- Carries two folding blades on a drone motor. Heights are from the motor's top face.
- Motor: a flat 42 mm across with four M3 threads on a 30 mm circle. A shaft head, 17.96 mm across and 2 mm high, gives the centre. Outside the flat the roof falls away, to about 4 mm lower at 41 mm radius.
- Blades: pivots 90 mm apart; each root with its washers is 10 mm thick.
- A bar, 4 mm thick, lies over both roots and is held in the middle by an M4 x 10 screw.
- Pivots: shoulder screws through bar and hub, with M5 lock nuts 6.2 mm high underneath. The 6 mm shoulder reaches 16 mm down from the bar's top, and 9.5 mm of M5 thread follows.
- Each blade pulls outward with 2.3 kN and lifts 70 N; torque is 4.7 N m.
- Outdoors; 1,200 a year.

Two opposite pulls of 2.3 kN meet in this part, so it is a straight beam between the pivots, 14 x 4 mm. The bar lies as far above the blade roots as the beam lies below them, so each takes about half of the pull: 1,150 N on the 8 x 4 mm left beside a pivot hole is 36 MPa. The screw's shoulder ends halfway down the beam, so it pulls 1 mm above the beam's middle and bends it too: 1,150 N mm on 21 mm³ adds 54 MPa, which makes 90 MPa. The shoulder bears on 6 x 2 mm with 96 MPa. The hub is of aluminium 6061-T6, which yields at 240 MPa or more.

It is milled from billet in two set-ups. A 40 mm disc, 5 mm thick, takes the four M3 screws, whose heads clear the beam. A recess underneath fits the shaft's head with 0.08 mm of play. The beam's underside is at 4 mm, so the lock nuts hang free above the falling roof. The screws' ends reach lowest, 3.5 mm below the motor's top face, and clear the roof by about 1 mm.

A 10 mm post rises to 18 mm, exactly 10 mm above the beam, and sets the gap for the blade roots. It is tapped M4 for the bar.

The part in OpenSCAD (millimetres):

```openscad
// Propeller hub.

$fn = 96;

PITCH = 0.7;  // M4
CLEAR = 3.4;  // M3
SHAFT_HEAD_D = 18;
SHAFT_HEAD_H = 2;
HUB_D = 40;
HUB_T = 5;
HUB_PCD = 30;
BEAM_W = 14;
BEAM_Z = [4, 8];
HUB_POST_D = 10;
HUB_POST_H = 18;
HUB_BLEND = 4.5;
HUB_RECESS = [SHAFT_HEAD_D + 0.04, SHAFT_HEAD_H + 0.2];  // centres on the shaft's head
HUB_THREAD = 7.5;
SHOULDER_D = 6;
BLADE_SPAN = 90;
eps = 0.01;

// A flat-bottomed hole down from the origin.
module sink(diameter, depth) {
    translate([0, 0, -depth])
        cylinder(d = diameter, h = depth + eps);
}

function pilot_depth(pitch, depth) = depth + 3 * pitch;

// A blind thread down from the origin, with its deeper tapping hole.
module tap(thread, pitch, depth) {
    sink(thread, depth);
    sink(thread - pitch, pilot_depth(pitch, depth));
}

module slot(span, width) {
    hull()
        for (x = [-span / 2, span / 2])
            translate([x, 0])
                circle(d = width);
}

// Fills the corner between the disc's rim and the beam's side, tangent to both.
module blend() {
    y = BEAM_W / 2 + HUB_BLEND;
    x = sqrt(pow(HUB_D / 2 + HUB_BLEND, 2) - y * y);
    difference() {
        polygon([[0, 0], [x, 0], [x, y]]);
        translate([x, y])
            circle(r = HUB_BLEND);
    }
}

// The four blends, joined by a core inside the disc.
module web() {
    circle(d = BEAM_W);
    for (i = [0, 1], j = [0, 1])
        mirror([i, 0])
            mirror([0, j])
                blend();
}

difference() {
    union() {
        cylinder(d = HUB_D, h = HUB_T);
        translate([0, 0, BEAM_Z[0]]) {
            linear_extrude(HUB_T - BEAM_Z[0])
                web();
            linear_extrude(BEAM_Z[1] - BEAM_Z[0])
                slot(BLADE_SPAN, BEAM_W);
        }
        cylinder(d = HUB_POST_D, h = HUB_POST_H);
    }
    rotate([180, 0, 0])
        sink(HUB_RECESS[0], HUB_RECESS[1]);
    translate([0, 0, HUB_POST_H])
        tap(4, PITCH, HUB_THREAD);
    for (k = [0:3])
        rotate([0, 0, 45 + k * 90])
            translate([HUB_PCD / 2, 0, -eps])
                cylinder(d = CLEAR, h = HUB_T + 2 * eps);
    for (x = [-BLADE_SPAN / 2, BLADE_SPAN / 2])
        translate([x, 0, BEAM_Z[0] - eps])
            cylinder(d = SHOULDER_D, h = BEAM_Z[1] - BEAM_Z[0] + 2 * eps);
}
```
